- A crawler's two tow bars meet at a connector block. This pin joins the bars rigidly, and the block swings on it by hand through 90 degrees.
- Datum: the middle of the block, which is 44 mm wide. Two plastic bushes, each 12 long, sit in its sides; their outer faces are 23 from the middle. They are stocked in bores of 12 and 15.
- The bars' inner faces stand 23.2 from the middle. Their blind sockets are 32.3 deep and will be bored to suit the pin, up to 16 mm. A set screw in each bar holds it.
- The bars' outer ends are hinged 172 from the middle. The tether pulls the block with 2 kN, square to the pin.
- Wet with sewage.
- 60 a year.

Bending decides everything here. Each outer hinge takes 1 kN, and the bushes bear about 17 mm from the middle: 1 kN x 155 mm = 155 N m.

A 12 mm pin would see 910 MPa. At 15 mm it is 470 MPa, so I take the larger bush. Annealed 316 would still bend, as it yields near 200 MPa. I choose 420 stainless, hardened and tempered to 32 HRC, with a tensile strength of about 1,000 MPa. It resists sewage less well than 316, so the pin should be inspected for pitting.

It is turned and ground to 14.98 mm, so it slides into sockets and bushes. There are no grooves, flats or cross holes, as each would raise the stress; the set screws press on the plain surface near the ends.

At 110 mm long it reaches 31.8 mm into each bar and leaves 0.5 mm at the bottom. Chamfers of 1 mm lead it in.

The model, in CadQuery:

```python
"""Cross pin. z runs along it from one end; the middle of the block is at z = 55."""

import cadquery as cq

SLIP = 0.02  # play of a pin that isn't pressed
BLOCK_BUSH = (15, 17, 23, 12)
PIN_D, PIN_L, PIN_CHAMFER = BLOCK_BUSH[0], 110, 1

result = (
    cq.Workplane("XY")
    .circle((PIN_D - SLIP) / 2)
    .extrude(PIN_L)
    .faces("<Z or >Z")
    .edges()
    .chamfer(PIN_CHAMFER)
)
```
